Between the deck and the bottom skin of a small hovercraft, 60 mm apart, the bow needs a filling that keeps the skins apart and displaces at least 4.5 litres, and still 3 litres if one skin is holed. Take the lift fan's axis as datum. The hull's outline there is an arc of 292 mm radius, and a sheet-metal duct of 251.6 mm outside diameter stands at its centre. Air must pass freely from 60 mm ahead of the axis aftward. Under the deck lies a wooden block 140 mm wide and 12 mm deep, from 156 to 200 mm ahead. On the bottom skin lies a wooden rail, 14 mm wide and 6 mm high: an arc of 179 mm mean radius, with a bar along the centreline. The craft weighs 150 N loaded and works on water and ice; five are built a year.

Closed-cell foam does both jobs: it is light, and it takes up no water if a skin is pierced. I rout it from 60 mm sheet as walls, not as a solid block. Glued between the skins, the walls enclose separate air cells, so one hole floods one cell only. The outline encloses 0.089 m², which over 60 mm gives 5.3 litres. The largest cell holds 1.6 litres, so a hole leaves 3.7.

All walls are 8 mm thick: one along the bow, one round the duct, one along the air passage, and two fore-and-aft ribs. The ribs' inner faces are 140 mm apart, so they take the wooden block between them. The hole for the duct is 0.1 mm larger in radius than the duct, which leaves a glue line.

The cells go right through, and their corners have 11 mm radii, because a cutter that reaches 60 mm deep has to be stout. On the underside, 6 mm pockets let the rail cross the walls, so that the bottom skin lies flat.

The model, in OpenSCAD:

```openscad
// Bow core, drawn underside up: z = 0 lies against the deck. The lift fan's axis is z, and the bow points to -y.

$fn = 96;
ARC_FN = 360;  // for the large radii
eps = 0.01;

NOSE_R = 310;
HULL_INSET = 18;
CORE_T = 60;
CORE_WALL = 8;
CELL_R = 11;
RIB_X = 70;
PASSAGE = 120;  // the air passage's width, half of it ahead of the fan's axis
RAIL_W = 14;
RAIL_T = 6;
INNER_HEM = 131;
FORE_HEM = -26;  // line of the rail's crossbar
DUCT_R = 125;
DUCT_T = 0.8;
WELL_R = DUCT_R + DUCT_T + 0.1;
ROUTER_R = 3.5;

// The deck's outline at the bow, drawn in by inset, as far aft as y.
module plan(inset, y = 0) {
    intersection() {
        circle(NOSE_R - inset, $fn = ARC_FN);
        translate([-NOSE_R, y - NOSE_R])
            square([2 * NOSE_R, NOSE_R]);
    }
}

module round_corners(r) {
    offset(r = r) offset(delta = -r) children();
}

// The rail's front arc and the bar along the centreline.
module rail_plan() {
    difference() {
        plan(INNER_HEM - RAIL_W / 2);
        round_corners(ROUTER_R)
            difference() {
                plan(INNER_HEM + RAIL_W / 2, FORE_HEM - RAIL_W / 2);
                translate([-RAIL_W / 2, INNER_HEM - NOSE_R])
                    square([RAIL_W, NOSE_R - INNER_HEM]);
            }
    }
}

module cells() {
    round_corners(CELL_R)
        difference() {
            plan(HULL_INSET + CORE_WALL, -PASSAGE / 2 - CORE_WALL);
            circle(WELL_R + CORE_WALL, $fn = ARC_FN);
            for (side = [1, -1])
                translate([side * (RIB_X + CORE_WALL / 2), -NOSE_R / 2])
                    square([CORE_WALL, NOSE_R], center = true);
        }
}

module walls() {
    difference() {
        linear_extrude(CORE_T)
            difference() {
                plan(HULL_INSET, -PASSAGE / 2);
                circle(WELL_R, $fn = ARC_FN);
                cells();
            }
        translate([0, 0, CORE_T - RAIL_T])
            linear_extrude(RAIL_T + eps)
                rail_plan();
    }
}

walls();
```
